Behind a robot's round column hangs a motor in a U-shaped aluminium housing, open at the bottom. Design the piece that closes it below. The datum is the column's axis, with distances measured backward.

- Housing, inside: 120 mm wide, with straight flanks to 155 mm and then a half circle of 60 mm radius.
- The column is 120 mm in diameter here. The finished housing is pushed on from behind, so nothing may grip the column.
- The motor ends 18 mm above the housing's lower edge.
- Water from a drain above drips down at 166 mm and has to get out.
- It carries no load but its own weight, and it keeps straw out.
- 150 are needed a year.

Nothing loads this piece, so 1.5 mm sheet is enough. 5052 welds to the aluminium housing and stands rain. It is laser-cut flat, with no bends.

The outline fills the housing: 120 mm wide, with a 60 mm radius at the rear. In front, an arc of 60.5 mm radius leaves 0.5 mm round the column.

Both horns stop 22 mm behind the column's axis. They never have to pass its widest point, so the housing slides on from behind. At that line each horn is still about 3.6 mm wide; further forward it would taper to a sliver.

An 11 mm hole at 166 mm lies right under the drip. The piece is coated together with the housing.

The model, in CadQuery:

```python
"""Housing floor."""

import cadquery as cq

COLUMN_D = 120
HOUSING_BACK = 155
SHEET_T = 1.5
DRAIN_Y = 166

result = (
    cq.Workplane("XY")
    .moveTo(0, HOUSING_BACK / 2)
    .slot2D(HOUSING_BACK + COLUMN_D, COLUMN_D, 90)
    .extrude(SHEET_T)
    .moveTo(0, 0)
    .circle(COLUMN_D / 2 + 0.5)
    .cutBlind(SHEET_T)
    .moveTo(0, (-100 + 22) / 2)
    .rect(200, 100 + 22)
    .cutBlind(SHEET_T)
    .moveTo(0, DRAIN_Y)
    .circle(5.5)  # drain
    .cutBlind(SHEET_T)
)
```
